Three of these ornamental legs, 120° apart, carry a 4 kg table lamp in Victorian style; 300 are needed a year. Heights are from the table and radii from the lamp's axis. The leg is held at its inner end by a horizontal M10 x 1 nipple at height 79, which enters 12 mm beyond a face at radius 28.5. An upright M6 stud at radius 110 holds a 15.5 mm cap nut on a face at height 81 and enters the leg by 10 mm. The column fills a radius of 24 mm, the deck's underside is at 177, and nothing may pass radius 135. With its centre of mass at 236 the lamp must stand on an 8° slope, so the leg has to touch the table at radius 67 or more. A hand leaning on the lamp brings the load to 47 N a leg.

I want free scrollwork that still gives two accurate seats and a flat sole. At 300 a year, sand casting in brass CC754S suits this: the pattern is cheap, and a leg drawn on one plane parts along that plane without cores.

The scrolls are round in section. The main scroll is up to 16.4 mm thick and tapers to 4 mm at its tip, the least I allow for the sand mould. The scrolls end in flattened beads 7 mm thick, and 3 mm fillets blend the branches into the main curve.

The foot sweeps outward, then curls back in on a sole machined flat, which reaches radius 84. That puts the tipping line 42 mm from the axis, or about 10° of tilt. Where the foot is 5.6 mm thick, 47 N on a 16 mm lever gives 44 MPa.

After casting, both seats are faced and tapped: M10 x 1 to 13.5 mm, and M6 to 13 mm, each deeper than its stud enters.

CAD program (FreeCAD, mm):

```python
"""Leg."""

import math
import FreeCAD as App
import Part
from FreeCAD import Vector

PIPE_D = 10
PIPE_PITCH = 1
NIPPLE_L = 35
TAP_LEAD = 1.5  # a pipe is run home in a blind thread, and stops this far short of the tap's depth
STUD_D = 6
STUD_PITCH = 1
TAP_ROOM = 2  # drilled on under a tap
BOSS_L = 14.5
LEG_Z = 79
SEAT_R = 13.5
PORT_GRIP = 8
LEG_GAP = PIPE_PITCH / 2
ROOT_R, TIP_R, TIP_Z = SEAT_R + BOSS_L + LEG_GAP, 110, 81
NIPPLE_R = SEAT_R - PORT_GRIP  # from the lamp's axis to a nipple's inner end
ROOT_TAP = NIPPLE_R + NIPPLE_L - ROOT_R + TAP_LEAD
TIP_TAP = 13
HORN = [(41, 137, 2), (36.8, 139.5, 2.3), (35.3, 145.5, 2.3), (38, 152.5, 2.6), (46, 155.3, 2.9), (56.5, 150.5, 3.4), (61.3, 136, 3.8),
        (58, 118, 4.5), (51, 100, 5.7), (46, 85, 6.8), (45, 73, 7.1), (48, 60, 7.4), (58, 47, 8.1), (70.5, 40, 8.2),
        (83, 38.5, 7.9), (97, 44, 8), (106.5, 56, 8.2), (TIP_R - 0.5, 68, 8.2)]
CURL = [(62, 45, 5), (71, 49.5, 4), (79, 55.5, 3), (83, 66, 2.6), (81, 74, 2.4), (75.5, 76, 2)]
FOOT = [(70, 38, 5.5), (78, 31, 4.2), (83, 23, 3), (85.3, 14, 2.8), (85.3, 6, 2.9), (81.3, 1.8, 3.2), (72, 1.8, 3), (65.8, 5.8, 2.6), (65.5, 12, 2.2)]
BEADS, BEAD_T = [(41.3, 139, 5.3), (75, 74, 5), (67, 11.5, 5.7)], 7  # the scrolls' flattened ends
LEG_BLEND = 3  # where a scroll or the root leaves the horn
LEG_ROOT = [(8, 0), (8, 2.5, 2), (9.8, 6, 3), (8.6, 9.5, 3), (6.3, 16.5)]
LEG_TIP = [(9, 0), (10.4, 0.8, 1.2), (10.4, 3.2, 1.5), (7.7, 6, 2.5), (7.7, 9.5, 2.5), (10.8, 13.5, 1.5), (7, 17)]


def outline(rows):
    """Lines and arcs through the rows, in the XZ plane."""
    points = [Vector(row[0], 0, row[1]) for row in rows]
    edges = []
    last = points[0]
    for before, corner, after, row in zip(points, points[1:], points[2:], rows[1:]):
        if len(row) == 2:
            edges.append(Part.makeLine(last, corner))
            last = corner
            continue
        r = row[2]
        back, on = (before - corner).normalize(), (after - corner).normalize()
        half = back.getAngle(on) / 2
        start = corner + back * (r / math.tan(half))
        middle = corner + (back + on).normalize() * (r / math.sin(half) - r)
        end = corner + on * (r / math.tan(half))
        edges.append(Part.makeLine(last, start))
        edges.append(Part.Arc(start, middle, end).toShape())
        last = end
    edges.append(Part.makeLine(last, points[-1]))
    return edges


def turned(rows):
    """The solid that an outline sweeps about Z."""
    edges = outline(rows)
    closing = [rows[-1][:2], (0, rows[-1][1]), (0, 0), rows[0][:2]]
    for a, b in zip(closing, closing[1:]):
        if a != b:
            edges.append(Part.makeLine(Vector(a[0], 0, a[1]), Vector(b[0], 0, b[1])))
    return Part.Face(Part.Wire(edges)).revolve(Vector(0, 0, 0), Vector(0, 0, 1), 360)


def drilled(d, depth):
    """A blind hole from z = 0 upward, with the drill's point."""
    return turned([(d / 2, 0), (d / 2, depth), (0, depth + 0.3 * d)])


def tapped(d, pitch, depth):
    """A blind thread from z = 0 upward, with room for the tap's lead."""
    return drilled(d - pitch, depth + TAP_ROOM).fuse(Part.makeCylinder(d / 2, depth))


def scroll(rows, sections):
    """A round bar of changing thickness, on a curve in the XZ plane."""
    curve = Part.BSplineCurve()
    curve.interpolate([Vector(x, r, z) for x, z, r in rows])  # Y carries the radius
    length = curve.length()
    across = Vector(0, 1, 0)
    wires = []
    for k in range(sections + 1):
        at, way = curve.getD1(curve.parameterAtDistance(length * k / sections, curve.FirstParameter))
        normal = Vector(way.x, 0, way.z).normalize()
        wire = Part.Wire(Part.makeCircle(at.y))
        wire.Placement = App.Placement(Vector(at.x, 0, at.z), App.Rotation(across, normal.cross(across), normal, "ZXY"))
        wires.append(wire)
    return Part.makeLoft(wires, True, False, False, 8)


def bead(x, z, r, t):
    """The flattened ball in which a scroll ends."""
    ball = turned([(0, 0), (r, 0, t / 2 - 0.2), (r, t, t / 2 - 0.2), (0, t)])
    ball.rotate(Vector(0, 0, 0), Vector(1, 0, 0), 90)
    ball.translate(Vector(x, t / 2, z))
    return ball


def blended(body, branch, radius):
    """The body with a branch joined on, and a fillet where their surfaces meet."""
    old = Part.makeCompound(body.Edges + branch.Edges)

    def is_joint(edge):
        middle = edge.valueAt((edge.FirstParameter + edge.LastParameter) / 2)
        return old.distToShape(Part.Vertex(middle))[0] > 1e-3

    joined = body.fuse(branch)
    return joined.makeFillet(radius, [edge for edge in joined.Edges if is_joint(edge)])


ROOT_FACE = App.Placement(Vector(ROOT_R, 0, LEG_Z), App.Rotation(Vector(0, 1, 0), 90))
TIP_FACE = App.Placement(Vector(TIP_R, 0, TIP_Z), App.Rotation(Vector(1, 0, 0), 180))

leg = scroll(HORN, 56)
root = turned(LEG_ROOT)
root.Placement = ROOT_FACE
for branch in (scroll(CURL, 14), scroll(FOOT, 28), root):
    leg = blended(leg, branch, LEG_BLEND)
for x, z, r in BEADS:
    leg = leg.fuse(bead(x, z, r, BEAD_T))
tip = turned(LEG_TIP)
tip.Placement = TIP_FACE
leg = leg.fuse(tip)

leg = leg.cut(Part.makeBox(300, 100, 50, Vector(-150, -50, -50)))  # the sole
root_thread = tapped(PIPE_D, PIPE_PITCH, ROOT_TAP)
root_thread.Placement = ROOT_FACE
leg = leg.cut(root_thread)
tip_thread = tapped(STUD_D, STUD_PITCH, TIP_TAP)
tip_thread.Placement = TIP_FACE
leg = leg.cut(tip_thread)

result = leg
Part.show(result)
```
